In a tooth key, an acetal cross handle turns a steel shaft through a square hole. That hole can carry the full 5 N m, but a second path is wanted beside it, in case the plastic wears.

- The plate sits between the shaft's collar, 12.2 mm across, and a flat seat on the handle.
- The shaft's tang, on the turning axis, is 6.04 mm square with 0.3 mm corner radii.
- A 2.02 mm pin joins the plate to the handle, 10.3 mm from that axis along the handle. Its head is 2.9 mm across.
- The collar's position can follow the plate's thickness, up to 1.5 mm.
- The outer end is in plain view, and should look like a small dark disc in the style of about 1800.
- Indoors, handled, lightly oiled. 200 a year.

This is a flat part with two holes, so it is laser cut from 1.2 mm S235 sheet. The pin hole is then reamed to 2 mm and the square broached to 6.00 mm, which makes both drive fits: a loose second path would carry nothing until the first had slipped. The sheet is a stock thickness, so it needs no grinding, and the shaft's collar sits 1.2 mm from the handle's seat to suit.

The hub is 11.6 mm across and hides under the collar. The ear is a 7.6 mm disc round the pin, and a 4.5 mm neck joins them.

It is a helper, not the main drive. At the sheet's yield of 235 MPa, the neck, 4.95 mm from the pin, starts to bend at 235 × (1.2 × 4.5²/6) / 4.95 = 190 N, or 2.0 N m; beyond that the handle's own hole takes the rest. Thicker or harder plate would take more, but the handle doesn't need it. The plate is tumbled and blackened to match the shaft.

CAD program (FreeCAD, mm):

```python
"""Lug plate."""

import FreeCAD as App
import Part
from FreeCAD import Vector

TANG_HOLE = 6  # square, broached in handle and lug plate
LUG_T, LUG_D, LUG_NECK, LUG_Y = 1.2, 7.6, 4.5, -10.3
LUG_HUB = 11.6  # under the collar
PIN_HOLE = 2

hub = Part.makeCylinder(LUG_HUB / 2, LUG_T)
lug = Part.makeCylinder(LUG_D / 2, LUG_T, Vector(LUG_Y, 0, 0))
neck = Part.makeBox(-LUG_Y, LUG_NECK, LUG_T, Vector(LUG_Y, -LUG_NECK / 2, 0))
tang_hole = Part.makeBox(
    TANG_HOLE, TANG_HOLE, LUG_T, Vector(-TANG_HOLE / 2, -TANG_HOLE / 2, 0)
)
pin_hole = Part.makeCylinder(PIN_HOLE / 2, LUG_T, Vector(LUG_Y, 0, 0))

plate = hub.multiFuse([lug, neck]).removeSplitter()
plate = plate.cut(tang_hole).cut(pin_hole)

result = plate
Part.show(result)
```
